- Opens one-handed grass shears after each squeeze.
- Datum: the 7 mm hinge pin between handle and lever. The spring has to fit round it, inside a lever channel 17 mm wide before coating.
- It pushes the handle and lever apart. With the tool open, their inner floors pass 21 to 22 mm to either side of the pin, 24 mm behind it.
- Squeezing brings them 29.5° closer together.
- Torque wanted: at least 0.8 N m open, to free sticky blades, and at most 1.7 N m shut, to spare the hand.
- Side walls keep anything on the floors from slipping off.
- Many thousands of strokes a season, in damp and dust.
- 100,000 a year.

Space round a pin and an angular stroke call for a torsion coil with two straight legs. Each leg is 29.7 mm long and presses on one floor.

In 2.4 mm spring steel with a 13 mm mean diameter, the 5.3 turns and the legs act as about 5.8. The rate is 206,000 × 2.4⁴/(64 × 13 × 5.8) = 1,420 N mm per radian. Over 29.5° that adds 0.73 N m. Wound some 35° further open than it sits, the spring gives 0.86 N m open and 1.59 N m shut. The bending stress is then 32 × 1,590/(π × 2.4³) = 1,170 MPa, and the coil's curvature raises it 1.16 times on the inside, to 1,360 MPa. At so many strokes that calls for high-tensile drawn wire, of some 1,900 MPa at this size, and a life test.

Squeezing winds the coil tighter, which is the right way to load it. The legs draw the coil against one side of the pin, and the 10.6 mm bore leaves ample play on 7 mm as it shrinks.

The coil is 15.7 mm long over the wire, so it has 1.3 mm of end room before coating. It is stress relieved, phosphated and oiled.

The part in FreeCAD (millimetres):

```python
"""Return spring. A coil about Z, with a straight leg from each end.

Drawn as it sits in the open tool, legs 58.5° apart; it is wound with them some 35° wider.
The origin is the middle of the coil, whose axis sits 1.8 mm behind the hinge pin's.
"""

import FreeCAD as App
import Part
from FreeCAD import Vector

SPRING_WIRE, LEVER_LEG_ANGLE = 2.4, 28.5
SPRING_R, SPRING_PITCH, SPRING_TURNS, SPRING_LEG, HANDLE_LEG_ANGLE = 6.5, 2.5, 5, 29.7, -30
SPRING_WRAP = 360 * SPRING_TURNS + 180 - LEVER_LEG_ANGLE + HANDLE_LEG_ANGLE
SPRING_HEIGHT = SPRING_PITCH * SPRING_WRAP / 360

helix = Part.makeHelix(SPRING_PITCH, SPRING_HEIGHT, SPRING_R)
helix.translate(Vector(0, 0, -SPRING_HEIGHT / 2))
section = Part.makeCircle(
    SPRING_WIRE / 2, Vector(SPRING_R, 0, -SPRING_HEIGHT / 2), Vector(0, 1, 0)
)
spring = Part.Wire(helix).makePipeShell([Part.Wire(section)], True, True)
for end in [f for f in spring.Faces if isinstance(f.Surface, Part.Plane)]:
    spring = spring.fuse(end.extrude(end.normalAt(0, 0) * SPRING_LEG))

result = spring
Part.show(result)
```
